This part closes the back of a small greased strain wave gear and holds its servo on centre.

Call the rear face of the gear's rigid ring zero, plus toward the gear. The ring is Ø40 x 5 with six holes on Ø35, through which M2.5 screws pass from behind into the casting. Another part covers the ring from 3 forward. The gear's Ø28 cup ends at +0.3 and turns. The room round it all is Ø42.6.

The servo is round, Ø30, and weighs 170 g. It has an Ø11 x 1.5 pilot, an Ø4 shaft and four M2 threads, 5.5 deep, on Ø20. In line with one of these threads a socket box, 8 wide, stands out to 25.5 from the axis, from 18 to 27 behind the servo's face. It lies clear of the Ø42.6 room, which ends 16 behind that face. The gear's cam stops on the shaft 5.8 from the servo's face and must stand at +0.3. A 4 x 8 x 2 lip seal keeps grease out of the motor. Peak motor torque is 0.4 N m. Quantity: 600 a year.

The cam's position decides the thickness: 5.8 less 0.3 puts the servo's face 5.5 mm behind the ring. Into those 5.5 mm go the servo's pilot (1.5) with 0.2 mm of air before it, the lip seal (2), a 1.3 mm web with a Ø6 hole for the shaft, and a relief of 0.5 mm, which gives the turning cup 0.8 mm of air. In a recess no deeper than itself, the pilot might touch bottom before the servo's face is home.

It is turned from 6061-T6, Ø42 outside. A 2 mm lip reaches over the ring and centres the plate on it, so servo and gear share an axis without dowels. The lip ends 1 mm short of the part in front.

The servo is screwed on first, from the gear side, with four M2 screws whose heads are countersunk flush with the relieved face. The six M2.5 screws then go in from behind. On Ø35 their heads just clear the Ø30 servo, by 0.25 mm, so servo and plate come off as one unit. The servo must be turned so that its socket box lies midway between two of these screws; a quarter turn on, it would cover one.

Left dry, the joints would give grease two ways out: between plate and ring, and past the four M2 heads to the servo's face, behind the lip seal. Liquid gasket closes both at assembly. It goes under the M2 heads, and thinly on the ring's rear face inside the six holes, where plate and ring meet on a land 1.35 mm wide. The gasket on the ring is renewed whenever the unit comes off.

The part in CadQuery (millimetres):

```python
"""Forearm motor plate. Closes the grease room, and centres the servo on the rigid ring.

It meets the ring in liquid gasket, inside the six screws, and the motor screws' heads are set in it too.

z runs toward the gear; the ring's rear face, the brief's zero, lies at z = -20.5."""

import cadquery as cq

CLEAR = {2: 2.4, 2.5: 2.9}
SUNK_HEAD = {2: 4.5}
SERVO_40 = dict(pilot_d=11, pilot=1.5, pcd=20)
SIZE_11 = dict(ring_d=40, ring_pcd=35, ring_width=5, ring_count=6, cup_d=28, cup_length=14.5)
TWIST_CASE_D = 42
TWIST_LIP = 2
TWIST_CUP_Z, TWIST_PLATE, TWIST_SCREW_START = -1, 5.5, 45
TWIST_RELIEF = 0.5  # of the motor plate, behind the cup's rim and the cam
TWIST_PILOT_AIR = 0.2  # between the servo's pilot and the floor of its recess, so that the servo's face seats first
TWIST_RING_Z = TWIST_CUP_Z - SIZE_11["cup_length"]
TWIST_PLATE_Z = TWIST_RING_Z - SIZE_11["ring_width"]
TWIST_MOTOR_Z = TWIST_PLATE_Z - TWIST_PLATE
ROLL_SEAL = (4, 8, 2)

TWIST_R = TWIST_CASE_D / 2
TWIST_RING_R = SIZE_11["ring_d"] / 2
TWIST_CUP_R = SIZE_11["cup_d"] / 2 + 0.7
TWIST_PLATE_FRONT = TWIST_PLATE_Z + TWIST_LIP
TWIST_SEAL_Z = TWIST_MOTOR_Z + SERVO_40["pilot"] + TWIST_PILOT_AIR
TWIST_PILOT_R = SERVO_40["pilot_d"] / 2
TWIST_SEAL_R = ROLL_SEAL[1] / 2
TWIST_PLATE_FLOOR = TWIST_PLATE_Z - TWIST_RELIEF

# (radius, z) points, to be revolved about Z
TWIST_PLATE_SECTION = [
    (TWIST_RING_R + 0.3, TWIST_PLATE_FRONT),
    (TWIST_R, TWIST_PLATE_FRONT),
    (TWIST_R, TWIST_MOTOR_Z + 0.4),
    (TWIST_R - 0.4, TWIST_MOTOR_Z),
    (TWIST_PILOT_R + 0.3, TWIST_MOTOR_Z),
    (TWIST_PILOT_R, TWIST_MOTOR_Z + 0.3),
    (TWIST_PILOT_R, TWIST_SEAL_Z),
    (TWIST_SEAL_R + 0.3, TWIST_SEAL_Z),
    (TWIST_SEAL_R, TWIST_SEAL_Z + 0.3),
    (TWIST_SEAL_R, TWIST_SEAL_Z + ROLL_SEAL[2]),
    (3, TWIST_SEAL_Z + ROLL_SEAL[2]),
    (3, TWIST_PLATE_FLOOR),
    (TWIST_CUP_R, TWIST_PLATE_FLOOR),
    (TWIST_CUP_R, TWIST_PLATE_Z),
    (TWIST_RING_R, TWIST_PLATE_Z),
    (TWIST_RING_R, TWIST_PLATE_FRONT - 0.3),
]

piece = cq.Workplane("XZ").polyline(TWIST_PLATE_SECTION).close().revolve(360, (0, 0, 0), (0, 1, 0))

# screws
piece = (
    piece.copyWorkplane(cq.Workplane("XY", origin=(0, 0, TWIST_PLATE_Z)))
    .polarArray(SIZE_11["ring_pcd"] / 2, TWIST_SCREW_START, 360, SIZE_11["ring_count"])
    .hole(CLEAR[2.5])
)

# motor screws, with their heads sunk
piece = (
    piece.copyWorkplane(cq.Workplane("XY", origin=(0, 0, TWIST_PLATE_FLOOR)))
    .polarArray(SERVO_40["pcd"] / 2, 45, 360, 4)
    .cskHole(CLEAR[2], SUNK_HEAD[2], 90)
)

result = piece
```
